This beam is the first of two level links in a lifting arm. It must be stiff, since its sag lowers the hook.

Distances from the shoulder's axis:
- Root: a plate closes it at 387.5 mm. Two 35 mm square cross bars, centred at 405 mm, are welded to its top and underside, between cheeks 130 mm apart.
- Outer end: welded to an upright barrel, 100 mm across and 114 high, centred at 1,500 mm.
- A hoisting rope runs 101 mm above the beam's middle.
- Rubber buffers with M6 studs, 18 mm long, sit on both sides at 1,267 mm.
- A 6 mm lead runs along the underside in clips at 620, 935 and 1,250 mm, each with an M4 screw 11 mm off the middle.
- Worst load: 3.8 kN m bending at the root; with the outer link square to it, about 2.1 kN m of twist.

Make 120 a year, for indoor use.

Bending and twist together call for a closed section, taller than wide. Rectangular S355 tube, 100 × 60 mm with an 8 mm wall, comes off the shelf and fits under the rope with the cross bar on top: 50 + 35 = 85 mm against 101.

At the root, 3.8 × 10⁶ / 51,500 mm³ = 74 MPa. The twist adds a shear of 2.1 × 10⁶ / (2 × 52 × 92 × 8) = 27 MPa. Both are low; the wall is there for stiffness.

The tube is sawn to 1,068.5 mm, and its outer end is coped to the barrel's 50 mm radius, so that the upper and lower walls meet the barrel. The cope is only 6 mm deep; at the sides a gap of up to 4 mm is left for the weld to fill. At 100 mm high, the tube leaves 7 mm of barrel above and below for the fillet weld.

One M6 cross-drilling serves both buffers. Three M4 threads in the lower wall take the clips.

CAD program (build123d, mm):

```python
"""Inner tube. x runs outward from its root end, which is 387.5 mm from the shoulder's axis."""

from build123d import *

INNER_L = 1500
INNER_W = 60
INNER_H = 100
INNER_WALL = 8
INNER_R = 12
ROOT_X = 405
ROOT_BAR = 35
INNER_X0, INNER_X1 = ROOT_X - ROOT_BAR / 2, INNER_L - 44
CLIP_XS = (620, 935, 1250)
CLIP_OFFSET = 11
BUFFER_X = 1267
BARREL_D = 100
UP = (Align.CENTER, Align.CENTER, Align.MIN)


def facing(x, y, z, way):
    """A place whose z points along way."""
    return Plane(origin=(x, y, z), z_dir=way).location


def box_section(width, height, wall, radius):
    with BuildSketch() as section:
        RectangleRounded(width, height, radius)
        RectangleRounded(width - 2 * wall, height - 2 * wall, radius - wall, mode=Mode.SUBTRACT)
    return section.sketch


with BuildPart() as tube:
    extrude(Plane.YZ * box_section(INNER_W, INNER_H, INNER_WALL, INNER_R), INNER_X1 - INNER_X0)
    with Locations((INNER_L - INNER_X0, 0)):
        Cylinder(BARREL_D / 2, INNER_H, mode=Mode.SUBTRACT)  # coped for the barrel
    with Locations(facing(BUFFER_X - INNER_X0, 0, 0, (0, 1, 0))):
        Cylinder(6 / 2, INNER_W, mode=Mode.SUBTRACT)
    with Locations(*[(x - INNER_X0, CLIP_OFFSET, -INNER_H / 2) for x in CLIP_XS]):
        Cylinder(4 / 2, INNER_WALL, align=UP, mode=Mode.SUBTRACT)

result = tube.part
```
